Two upright contact blades on a robotic mower's nose take current from its dock. This part fixes one blade in the deck. Datum: x and y from the centre of the deck's opening, y toward the tail; z from the ground; mm.

- Blade: plated brass, 2 thick, centred on x 0. It spans y −18 to 14 above z 139 and reaches z 169. A tail at y −15 to −5 hangs to z 125 for the lead. It has 2.2 holes at (y −4, z 144) and (8, 149).
- The dock touches it at z 160. Leave at least 15 of its length bare there.
- Deck opening 11.0 × 42.4, round ends. The deck rises 24° toward the tail and lies near z 152 at the centre.
- Bosses under the deck end at z 137, at (±10.5, 9), for 2.9 screws.
- 60 N along the blade; 1.4 A; rain.
- 60,000 a year.

The blade has to stand firm without screws of its own in the wet. I mould the holder round it in glass-filled nylon. The plastic fills the blade's two holes and locks it, with 4.3 mm of material on each side.

The body is 10.6 × 42 mm with round ends. At its foot it has 0.2 mm all round to the deck's opening, but its 0.6° draft widens that to over 0.4 mm at the tail end, where the deck lies near z 160. In round 3.3 mm holes the screws would have only 0.2 mm of play, so they and their bosses would take the push before the deck did. The ears therefore have slots of 3.3 × 4.3 mm, long in y, which give the screws 0.7 mm each way. The part is pushed back against the deck while its screws are driven, so that the deck takes the push and the two screws only hold the part up. This opens the gap at the nose end to 0.7 mm; the screws then have 1.1 mm that way, so a pull toward the nose meets the deck first too. Below z 137 a 2.5 mm flange with two ears lies against the bosses.

The top slopes at 24° like the deck and ends close to its surface. At z 160 it leaves nearly 24 mm of blade bare. The tail stays free underneath for the lead.

Behind the blade the body would be a thick lump, so a 4.2 mm hole from below cores it out to within about 3 mm of the top.

The part in CadQuery (millimetres):

```python
"""Fin holder."""

import cadquery as cq

THIN = 2.5
PIN_DRAFT = 0.6
SMALL_CLEAR = 3.3
FIN_T = 2
HOLDER = (10.6, 42)
HOLDER_Z = 137
FIN = [(-18, 139), (-18, 152.5), (0, 168.7), (10.5, 169.3), (14, 165), (14, 139), (-5, 139), (-5, 125), (-15, 125), (-15, 139)]
FIN_HOLES = [(-10, 130), (-4, 144), (8, 149)]
HOLDER_SCREWS = [(10.5, 9), (-10.5, 9)]
HOLDER_SLOT = 1  # the screws' slots are so much longer than wide


def plate(w, h, r, at=(0, 0)):
    """A plate of the flange's thickness with corners of radius r."""
    return (
        cq.Workplane("XY", origin=(*at, HOLDER_Z - THIN))
        .rect(w, h)
        .extrude(THIN)
        .edges("|Z")
        .fillet(r)
    )


def make_charging_fin():
    return (
        cq.Workplane("YZ", origin=(-FIN_T / 2, 0, 0))
        .polyline(FIN)
        .close()
        .extrude(FIN_T)
        .edges("|X")
        .fillet(1.2)
        .faces(">X")
        .workplane(origin=(0, 0, 0))
        .pushPoints(FIN_HOLES)  # one for the lead, two that key the holder
        .hole(2 * 1.1)
    )


w, h = HOLDER
fin = make_charging_fin()

outline = cq.Sketch().rect(w, h).vertices().fillet(w / 2 - 0.3)
holder = (
    cq.Workplane("XY", origin=(0, 0, HOLDER_Z))
    .placeSketch(outline)
    .extrude(170 - HOLDER_Z, taper=PIN_DRAFT)
)
above = (
    cq.Workplane("YZ")
    .polyline([(-h / 2 - 2, 142.4), (h / 2 + 2, 162.9), (h / 2 + 2, 175), (-h / 2 - 2, 175)])
    .close()
    .extrude(w, both=True)
)
holder = holder.cut(above)

# flange and screw lugs
x, y = HOLDER_SCREWS[0]
holder = holder.union(plate(w + 1, h + 1, w / 2)).union(plate(2 * x + 8, 8, 8 / 2 - 0.3, (0, y)))

for at in HOLDER_SCREWS:  # they let it be set back against the deck
    holder = holder.cut(plate(SMALL_CLEAR, SMALL_CLEAR + HOLDER_SLOT, SMALL_CLEAR / 2 - 0.3, at))

pin = (
    cq.Workplane("XY", origin=(0, 17.4, HOLDER_Z - THIN))
    .circle(4.2 / 2)
    .extrude(157 - (HOLDER_Z - THIN), taper=PIN_DRAFT)
)
holder = holder.cut(fin).cut(pin)

result = holder
```
